- Base of a 55 kg indoor robot; 1,200 a year. Damp floors, disinfectant mist.
- Datum: centre of the underside, 30 mm above the floor; y to the rear.
- Battery 198 x 202, R12, drops out through the middle. Its cover screws on at (±70, ±112), its straps at (±114.5, ±44), M5.
- Castors sweep R68 about (±140, ±180). Their bridges: M5 at (±40, ±119), (±40, ±241).
- Free for wheels: |x| > 168, |y| < 73; for axles: |x| > 128, |y| < 32.
- Arm pivots: M6 at (±130.5, -85.4), (±169.5, -85.4). Spring posts: M5 at (±150, 55).
- Deck posts: M6 at (±183, ±114), (0, ±180); side posts press with 155 N each. Each wheel's suspension lifts about 120 N at x ±150, half of it toward either end.
- Bumpers: M5 at x ±230.4, y ±93 and ±137, z 25, on faces leaning 3° inward.
- Floor sensors at (±80, -240): body 13.9, flange 17 x 1.5, blind below 10 mm; sills are 20 mm high.
- Four more floor sensors, on the castor bridges, look down past the plate at (±194, ±218).
- A skirt surrounds the plate: inside 463 x 513, R87 at the underside, leaning 3° inward.

Everything bolts to one level, so this is a single plate of S235, laser cut, bent and powder coated.

The weakest place is the 22.8 mm web between the battery opening (199 x 203) and a castor well (R70). A side post brings 155 N at 84 mm and the suspension takes back 60 N at 51 mm, about 10 N m. At 6.35 mm thick that gives 65 MPa against a yield of 235; 4 mm would give about 164. The thickness also holds eight turns of M5 thread, so straps, cover, bridges and bumpers need no nuts.

Four tabs, 70 mm wide, are bent up at 8 mm inside radius and lean 3° to meet the bumper screws. The corners outside the castor wells are cut away, which leaves a horn at each end, 200 mm wide at its tip and 140 mm between the wells.

A sensor flange on the flat underside would pass only 8.5 mm over a sill. Two milled recesses, 17.5 x 3.5 mm, raise it to 12.

The part in FreeCAD (millimetres):

```python
"""Floor plate."""

import math

import FreeCAD as App
import Part
from FreeCAD import Vector

LENGTH = 540
WIDTH = 490
SIDES = (1, -1)


def tan(degrees):
    return math.tan(math.radians(degrees))


def cos(degrees):
    return math.cos(math.radians(degrees))


def sin(degrees):
    return math.sin(math.radians(degrees))


def four(x, y):
    return [(x, -y), (-x, -y), (x, y), (-x, y)]


PLATE = 6.35
PLATE_BEND = 8
WALL = 3
FORM_DRAFT = 3
CLEAR = {3: 3.4, 4: 4.5, 5: 5.5, 6: 6.6, 8: 9}
GLUE_LINE = 0.1
CLEARANCE = 25
BASE_R = 100
BASE_CORNER = (WIDTH / 2 - BASE_R, LENGTH / 2 - BASE_R)
BUMPER_GAP = 7
SKIRT_INSET = WALL + BUMPER_GAP
BUMPER_SCREW_Z, BUMPER_SCREW_Y, BUMPER_SCREW_PITCH = 55, 115, 44
PROBE_HOLE = 14
FLOOR_Z, FLOOR_SIZE, FLOOR_HORN = 30, (430, 506), (100, 150)
TAB_W, TAB_TOP = 70, 70
WHEEL_WELL, AXLE_WELL = (168, 73), (128, 32)
CASTOR_X, CASTOR_Y, CASTOR_WELL = 140, 180, 70
BRIDGE_SCREWS = (40, 61)
POSTS = four(183, 114) + [(0, -CASTOR_Y), (0, CASTOR_Y)]
CLIFF_SENSORS = [(s * 80, -240) for s in SIDES]
CLIFF_RECESS_D, CLIFF_RECESS = 17.5, 3.5  # their faces pass 12 over a 20 sill
ARM_X = 150
ARM_NOSE = 9
ARM_REACH = 100
SPRING_Y = 55
ARM_TILT = 15
AXLE_FLATS = 13
CLAMP_GAP = 0.5
ARM_LOW = CLAMP_GAP - AXLE_FLATS / 2
PIVOT_UP = ARM_LOW + ARM_NOSE
PIVOT_Y = -ARM_REACH * cos(ARM_TILT) - PIVOT_UP * sin(ARM_TILT)
CLEVIS_PITCH = 39
CLEVIS_SCREW_Y = 12
CLEVIS_SCREWS = [(s * ARM_X + k * CLEVIS_PITCH / 2, PIVOT_Y + CLEVIS_SCREW_Y) for s in SIDES for k in SIDES]
BATTERY = (198, 202, 90)
BATTERY_R = 12
BATTERY_PLAY = 0.5
HATCH_SCREWS = four(70, 112)
STRAP_X = 114.5
STRAP_Y = 44


def base_radius(z, inset):
    """Corner radius of the base at height z, inset behind the bumper's face."""
    return BASE_R - (z - CLEARANCE) * tan(FORM_DRAFT) - inset / cos(FORM_DRAFT)


def on_base(side, y, z):
    """A point on the skirt's face at the base's left or right wall, and the direction out of that wall."""
    x = BASE_CORNER[0] + base_radius(z, SKIRT_INSET)
    return Vector(side * x, y, z), Vector(side * cos(FORM_DRAFT), 0, sin(FORM_DRAFT))


def grown(outline, by):
    return outline[0] + 2 * by, outline[1] + 2 * by, outline[2] + by


def bent_section(path, thickness, radius):
    """The section of a bent sheet: one face follows path, and the sheet lies on its left, the side it bends to."""
    points = [Vector(u, 0, v) for u, v in path]
    lefts = [Vector(a.z - b.z, 0, b.x - a.x).normalize() for a, b in zip(points, points[1:])]
    faces = []
    for depth in (0, thickness):
        r = radius + thickness - depth
        start = points[0] + lefts[0] * depth
        edges = []
        for p, m, n in zip(points[1:-1], lefts, lefts[1:]):
            centre = p + (m + n) * ((radius + thickness) / (1 + m.dot(n)))
            first, middle, last = centre - m * r, centre - (m + n).normalize() * r, centre - n * r
            edges.append(Part.LineSegment(start, first).toShape())
            edges.append(Part.Arc(first, middle, last).toShape())
            start = last
        edges.append(Part.LineSegment(start, points[-1] + lefts[-1] * depth).toShape())
        faces.append(edges)
    outer, inner = faces
    head = Part.LineSegment(points[0], points[0] + lefts[0] * thickness).toShape()
    tail = Part.LineSegment(points[-1], points[-1] + lefts[-1] * thickness).toShape()
    return Part.Face(Part.Wire([*outer, tail, *inner[::-1], head]))


def both_ways(half):
    """A path that is symmetric about u = 0, from its right half."""
    return [(-u, v) for u, v in half[::-1]] + half


def rounded_well(x, length, width, radius):
    """A well through the plate, centred on x, 0, with rounded corners."""
    box = Part.makeBox(length, width, PLATE, Vector(x - length / 2, -width / 2, 0))
    return box.makeFillet(radius, [e for e in box.Edges if e.BoundBox.ZLength > PLATE / 2])


def holes(places, radius, depth=PLATE):
    return [Part.makeCylinder(radius, depth, Vector(x, y, 0)) for x, y in places]


BUMPER_SCREWS = [on_base(s, e * (BUMPER_SCREW_Y + k * BUMPER_SCREW_PITCH / 2), BUMPER_SCREW_Z) for e in (-1, 1) for s in SIDES for k in SIDES]
recesses = True


def lean(z):
    return BASE_CORNER[0] + base_radius(z, SKIRT_INSET + WALL)


tabs = bent_section(both_ways([(lean(FLOOR_Z), 0), (lean(TAB_TOP), TAB_TOP - FLOOR_Z)]), PLATE, PLATE_BEND)
plate = Part.makeBox(*FLOOR_SIZE, PLATE, Vector(-FLOOR_SIZE[0] / 2, -FLOOR_SIZE[1] / 2, 0))
for end in SIDES:  # tabs for skirt and bumpers
    section = tabs.translated(Vector(0, end * BUMPER_SCREW_Y - TAB_W / 2, 0))
    plate = plate.fuse(section.extrude(Vector(0, TAB_W, 0)))
plate = plate.removeSplitter()

# wells for the castors; battery and drive wheels come out downward
wells = holes([(CASTOR_X, e * CASTOR_Y) for e in SIDES], CASTOR_WELL)
for e in SIDES:
    y = e * (FLOOR_HORN[1] + CASTOR_WELL) - CASTOR_WELL
    wells.append(Part.makeBox(2 * CASTOR_WELL, 2 * CASTOR_WELL, PLATE, Vector(FLOOR_HORN[0], y, 0)))
for x, y in (WHEEL_WELL, AXLE_WELL):
    wells.append(rounded_well(x + 40, 80, 2 * y, 8))
wells += [well.mirror(Vector(0, 0, 0), Vector(1, 0, 0)) for well in wells]
wells.append(rounded_well(0, *grown((*BATTERY[:2], BATTERY_R), BATTERY_PLAY)))
plate = plate.cut(wells).removeSplitter()

screws = holes(POSTS + CLEVIS_SCREWS, CLEAR[6] / 2)
screws += holes([(s * ARM_X, SPRING_Y) for s in SIDES], CLEAR[5] / 2)
screws += holes(CLIFF_SENSORS, PROBE_HOLE / 2 + GLUE_LINE)
bridges = [(x, e * CASTOR_Y + y) for e in SIDES for x, y in four(*BRIDGE_SCREWS)]
screws += holes(four(STRAP_X, STRAP_Y) + HATCH_SCREWS + bridges, 5 / 2)  # M5
for point, out in BUMPER_SCREWS:
    screws.append(Part.makeCylinder(5 / 2, PLATE + 1, point - Vector(0, 0, FLOOR_Z) - out * WALL, out * -1))  # M5
plate = plate.cut(screws)
if recesses:
    plate = plate.cut(holes(CLIFF_SENSORS, CLIFF_RECESS_D / 2, CLIFF_RECESS))

result = plate.removeSplitter()
Part.show(result)
```
